Design the metal body of a drive wheel for a driverless vehicle. A polyurethane tyre is moulded round it. Positions along the axle are from the face of the shaft's flange, positive outward.

- Tyre: 150 mm outside, 135 mm inside, from -19 to +31 mm. It must neither creep round nor slide off.
- Shaft flange: 65 mm across, with a 30 mm pilot 4 mm long and six M6 threads on a 50 mm circle.
- The gear case's hub, 78 mm across, stands still and reaches to -12 mm, inside the wheel.
- Load 2.3 kN; torque up to 95 N m.
- A fitter changes the wheel on site, and it may stick on its pilot.
- 400 a year, for indoor floors.

The hub has to stand inside the wheel, so the body is a rim on a web, with a dish 106 mm across on each side. That leaves 14 mm round the hub and a rim 14.5 mm thick. The web is 10 mm thick and starts at the flange. Its middle is 1 mm from the tread's middle, so the wheel load hardly bends it.

It is turned from 6061 aluminium from both sides. The 30 mm bore and the seating face are cut together, so that the wheel runs true.

A raised ring on the rim, 14 mm wide and 1.5 mm high, keeps the tyre from sliding off. Twelve radial holes, 8 mm across and 5 mm deep, fill with polyurethane and carry the torque: 95 / 0.066 / 12 = 120 N each, or 2.4 MPa. Two M6 jacking threads between the six screw holes push a stuck wheel off its flange.

CAD program (CadQuery, mm):

```python
"""Wheel centre."""

import math
import cadquery as cq

CLEAR = {3: 3.4, 4: 4.5, 5: 5.5, 6: 6.6, 8: 9, 10: 11, 12: 13}
LEAD_IN = 0.5
WHEEL_D = 150
WHEEL_W = 50
TRACK = 386
TREAD = 7.5
RIM_RIB, RIM_KEYS = (14, 1.5), (12, 8, 5)  # width and height of the ring that keeps the tyre on; number, diameter and depth of the holes that drive it
CASE_Z = 120
FLANGE_Z = 57
FLANGE_T = 10
FLANGE_PCD = 50
PILOT_D = 30
WEB_T = 10
DISH_D = 106

WHEEL_FACE = FLANGE_Z + FLANGE_T
WHEEL_IN = TRACK / 2 - WHEEL_W / 2 - CASE_Z - WHEEL_FACE  # from the web's inner face
WHEEL_OUT, WHEEL_MIDDLE, RIM_D = WHEEL_IN + WHEEL_W, WHEEL_IN + WHEEL_W / 2, WHEEL_D - 2 * TREAD
RIB_W, RIB_H = RIM_RIB
RIM = [
    (RIM_D / 2, WHEEL_IN),
    (RIM_D / 2, WHEEL_MIDDLE - RIB_W / 2),
    (RIM_D / 2 + RIB_H, WHEEL_MIDDLE - RIB_W / 2 + RIB_H),
    (RIM_D / 2 + RIB_H, WHEEL_MIDDLE + RIB_W / 2 - RIB_H),
    (RIM_D / 2, WHEEL_MIDDLE + RIB_W / 2),
    (RIM_D / 2, WHEEL_OUT),
]
WHEEL_CENTRE = [
    (PILOT_D / 2, LEAD_IN),
    (PILOT_D / 2 + LEAD_IN, 0),
    (DISH_D / 2 - 3, 0),
    (DISH_D / 2, -3),
    (DISH_D / 2, WHEEL_IN + 1),
    (DISH_D / 2 + 1, WHEEL_IN),
    *RIM,
    (DISH_D / 2 + 1, WHEEL_OUT),
    (DISH_D / 2, WHEEL_OUT - 1),
    (DISH_D / 2, WEB_T + 3),
    (DISH_D / 2 - 3, WEB_T),
    (PILOT_D / 2, WEB_T),
]
JACKING_TAP_D = 6

# The turned piece, with its wheel holes and jacking taps
centre = (
    cq.Workplane("XZ")
    .polyline(WHEEL_CENTRE)
    .close()
    .revolve(360, (0, 0), (0, 1))
    .copyWorkplane(cq.Workplane("XY"))
    .polarArray(FLANGE_PCD / 2, 0, 360, 6)
    .circle(CLEAR[6] / 2)
    .cutBlind(WEB_T)
    .copyWorkplane(cq.Workplane("XY"))
    .polarArray(FLANGE_PCD / 2, 30, 360, 2)
    .circle(JACKING_TAP_D / 2)
    .cutBlind(WEB_T)
)

# Blind key holes round the rim, with the drill's 118 degree point
key_count, key_d, key_depth = RIM_KEYS
key_top = RIM_D / 2 + RIB_H
key_point = key_d / 2 / math.tan(math.radians(118 / 2))
key_hole = (
    cq.Workplane("XZ", origin=(0, 0, WHEEL_MIDDLE))
    .polyline([
        (key_top, 0),
        (key_top, key_d / 2),
        (key_top - key_depth, key_d / 2),
        (key_top - key_depth - key_point, 0),
    ])
    .close()
    .revolve(360, (0, 0), (1, 0))
)
for k in range(key_count):
    centre = centre.cut(key_hole.rotate((0, 0, 0), (0, 0, 1), 360 * k / key_count))

result = centre
```
